An electric motor must be fixed to the front end of a carbon boom, 16 mm outside diameter, on the same axis. The motor has four M3 threads on a 25 mm circle in a 38 mm base, and its body is 42.5 mm across. Midway between the threads the base has four notches of 6.5 mm radius, centred on its rim, which open to the windings. Screws with 5.5 mm heads go in from the boom's side. Three phase wires in 6 mm grommets have to pass forward, and the windings need cooling air from behind. The propeller pulls with up to 33 N and the motor's torque peaks at 1.0 N m. Mass at the boom's tip should stay low. The workshop makes 12 a year.

Everything sits round one axis, so I turn the mount from 6061-T6 bar and drill the hole pattern afterwards. The flange is 38 mm across like the motor's base, and 3 mm thick.

The screw heads settle the neck. On a 25 mm circle their inner edges come to a diameter of 19.5 mm, so the neck is 18.6 mm. With a 16.1 mm bore for the boom that leaves a 1.25 mm wall.

The boom enters 21 mm, which gives about 1,060 mm² of glue. The peak torque loads it with 1,000 / (8 x 1,060) = 0.12 MPa and the thrust with 0.03 MPa, both small for epoxy.

Between the screws are four 5.8 mm holes on a 30 mm circle. Three grip the wires' grommets, and the fourth stays open for air. A 12 mm bore runs through the flange's centre.

CAD program (FreeCAD, mm):

```python
"""Motor mount. z = 0 is the face against the motor, +z points forward, and the boom enters from -z."""

import math
import FreeCAD as App
import Part
from FreeCAD import Vector

SIDES = (1, -1)  # both signs, to place the vents about the axis
GLUE = 0.1  # play on the diameter of a bonded tube
LEAD_IN = 0.5
CLEAR = {3: 3.4, 4: 4.5, 5: 5.5}  # clearance holes
BOOM_D = 16
MOUNT_D, MOUNT_T, MOUNT_NECK, MOUNT_L = 38, 3, 18.6, 24
MOTOR_HOLES = 25
MOTOR_BOLTS = [(MOTOR_HOLES / 2 * x, MOTOR_HOLES / 2 * y) for x, y in ((1, 0), (0, 1), (-1, 0), (0, -1))]
MOUNT_BORE, VENT_D, VENT_CIRCLE = 12, 5.8, 30
VENTS = [(i * VENT_CIRCLE / math.sqrt(8), j * VENT_CIRCLE / math.sqrt(8)) for i in SIDES for j in SIDES]

flange = Part.makeCylinder(MOUNT_D / 2, MOUNT_T, Vector(0, 0, -MOUNT_T))
neck = Part.makeCylinder(MOUNT_NECK / 2, MOUNT_L, Vector(0, 0, -MOUNT_L))
mount = flange.fuse(neck).removeSplitter()

bore = Part.makeCylinder(MOUNT_BORE / 2, MOUNT_L, Vector(0, 0, -MOUNT_L))
socket = Part.makeCylinder((BOOM_D + GLUE) / 2, MOUNT_L - MOUNT_T, Vector(0, 0, -MOUNT_L))
mount = mount.cut(bore.fuse(socket)).removeSplitter()

mouth = [
    e for e in mount.Edges
    if e.BoundBox.ZMax < -MOUNT_L + 0.01 and e.Curve.Radius < MOUNT_NECK / 2 - 0.01
]
mount = mount.makeChamfer(LEAD_IN, mouth)

holes = [Part.makeCylinder(CLEAR[3] / 2, MOUNT_T, Vector(x, y, -MOUNT_T)) for x, y in MOTOR_BOLTS]
# cooling air, and the phase wires
holes += [Part.makeCylinder(VENT_D / 2, MOUNT_T, Vector(x, y, -MOUNT_T)) for x, y in VENTS]
mount = mount.cut(holes)

result = mount.removeSplitter()
Part.show(result)
```
